A paint robot's spray gun sits out ahead of its tool adapter, with a paint regulator between. One part must carry both. The datum is the robot's tool face: x runs forward along its axis, z across; all neighbours bolt to the same flat side.

- Adapter tongue: M6 threads at (65, 9) and (77, −7) mm. The adapter's 60 mm body ends at x 52.
- Regulator, 260 g: two M4 screws from its side, at (98, 4) and (120, 4).
- Gun holder: M6 threads at (206, −2) and (223, −2). The gun's body starts at x 244.
- Gun and holder weigh 1.35 kg. The nozzle, at x 354, may be knocked sideways with 100 N.
- Solvent paint and daily wiping. Gun and regulator have their own earth leads.
- Every gram counts against the payload.
- 300 a year.

All the neighbours lie on one plane, so a flat strip is enough. Phenolic laminate stands up to solvent, can't rust, and makes this strip weigh about 110 g, half as much as aluminium. It doesn't conduct, which the separate earth leads allow. It is milled from strip.

The strip runs from x 54 to 232 mm: 2 mm clear of the adapter's body and 12 mm short of the gun. It is 46 mm wide and 10 mm thick.

The knock settles that section. At the outer adapter screw, 100 N has a lever of 277 mm, so 27.7 N m. With the 6.6 mm hole taken off, the section has 657 mm³, which gives 42 MPa; such laminate bends to about 100 MPa before it breaks. Ten millimetres also give the regulator's M4 screws enough thread. The corners have 3 mm radii.

CAD program (CadQuery, mm):

```python
"""Tool bracket. Here x is 130 mm more than from the tool face, y is the brief's z, and the neighbours bolt to the side at z 0."""

import cadquery as cq

CLEARANCE = {3: 3.4, 4: 4.5, 5: 5.5, 6: 6.6, 8: 9, 10: 11, 16: 18}
BRACKET_X, BRACKET_W, BRACKET_T = (184, 362), 46, 10
BRACKET_ROOT = ((195, 9), (207, -7))
BRACKET_TIP = ((336, -2), (353, -2))
REGULATOR_TAPS = ((228, 4), (250, 4))

bracket = (
    cq.Workplane("XY")
    .center(sum(BRACKET_X) / 2, 0)
    .rect(BRACKET_X[1] - BRACKET_X[0], BRACKET_W)
    .extrude(BRACKET_T)
    .edges("|Z")
    .fillet(3)
)
bracket = (
    bracket.faces(">Z")
    .workplane(origin=(0, 0, BRACKET_T))
    .pushPoints(BRACKET_ROOT + BRACKET_TIP)
    .hole(CLEARANCE[6])
    .faces(">Z")
    .workplane(origin=(0, 0, BRACKET_T))
    .pushPoints(REGULATOR_TAPS)
    .hole(4)
)

result = bracket
```
